A box on a robot's forearm stores the slack of the customer's gripper hoses, and this is the wall round its two sides and its back. Seen from above, with the centre of the round back as datum, the floor plate it is welded to has an outside radius of 259.5 mm there; a welded front plate, 150 high, closes the box at x = 755 between y = −256.5 and y = 138.5. Two straps hold the lid down on the −y side, at x = 24 and x = 653, each with M6 screws 80.5 and 120.5 mm above the floor, and two threaded blocks for the lid are welded inside the other side. The hoses rub and whip inside as the arm moves, in foundry dust; 150 a year.

Hoses chafe on corners, so I make the wall from one strip with none: a straight side, a round back of 258 mm radius on the sheet's middle line, and a second straight side that leaves the curve at a tangent toward the front plate's far corner. The only seams are those to the floor and the front.

The strip is S235, 3 mm thick, 150 high and about 2330 long when flat. It is laser-cut and rolled in the middle only. At 8 kg it is stiff enough for hoses, and it welds easily to floor and blocks.

Three millimetres are too thin for an M6 thread that is opened often. Clinch nuts would have to sit on the inside, or the screws would pull them out, and there they would stand 4 mm proud, with open screw ends, where the hoses rub. The four strap holes are therefore Ø6, for flush-head clinch studs M6x15 pressed in from inside, which leave the inner face smooth. The studs stand 12 mm out of the wall, enough for a 3 mm strap, a washer and a nut. I ask the straps' designer for four M6 nuts in place of the screws; the holes in the straps can stay. The far side stays unpierced, because its blocks are welded on.

CAD program (CadQuery, mm):

```python
"""Box wall. The origin lies on top of the floor plate, at x = 243, y = -150 from the centre of the round back."""

import math
import cadquery as cq


def polar(r, angle, about=(0, 0)):
    return about[0] + r * math.cos(math.radians(angle)), about[1] + r * math.sin(math.radians(angle))


POST_XS = (-245, 410)
SHEET_T = 3
STUD_HOLE_D = 6  # for flush-head clinch studs M6x15, pressed in from inside, where the hoses need a smooth wall
BOX_AT = (-243, 150)
BOX_R = 258
BOX_FRONT = 512
BOX_FAR = 290
BOX_H = 150
BOX_NEAR = BOX_AT[1] - BOX_R
BOX_SLANT = math.degrees(math.acos(BOX_R / math.dist(BOX_AT, (BOX_FRONT, BOX_FAR))) + math.atan2(BOX_FAR - BOX_AT[1], BOX_FRONT - BOX_AT[0]))  # where the far side leaves the round back
STRAP_SPOTS = (38, 78)
STRAP_XS, RAIL_T = (POST_XS[0] + 26, POST_XS[1]), 4
STRAP_Z = BOX_H + 1.5 * SHEET_T + RAIL_T

OUTER_R, INNER_R = BOX_R + SHEET_T / 2, BOX_R - SHEET_T / 2

wall = (
    cq.Workplane("XY")
    .moveTo(BOX_FRONT, BOX_NEAR - SHEET_T / 2)
    .lineTo(*polar(OUTER_R, 270, BOX_AT))
    .threePointArc(polar(OUTER_R, 180, BOX_AT), polar(OUTER_R, BOX_SLANT, BOX_AT))
    .lineTo(*polar(SHEET_T / 2, BOX_SLANT, (BOX_FRONT, BOX_FAR)))
    .lineTo(*polar(-SHEET_T / 2, BOX_SLANT, (BOX_FRONT, BOX_FAR)))
    .lineTo(*polar(INNER_R, BOX_SLANT, BOX_AT))
    .threePointArc(polar(INNER_R, 180, BOX_AT), polar(INNER_R, 270, BOX_AT))
    .lineTo(BOX_FRONT, BOX_NEAR + SHEET_T / 2)
    .close()
    .extrude(BOX_H)
)

# studs for the straps
stud_holes = (
    cq.Workplane("XZ", origin=(0, BOX_NEAR, 0))
    .pushPoints([(x, STRAP_Z - drop) for x in STRAP_XS for drop in STRAP_SPOTS])
    .circle(STUD_HOLE_D / 2)
    .extrude(SHEET_T, both=True)
)

result = wall.cut(stud_holes)
```
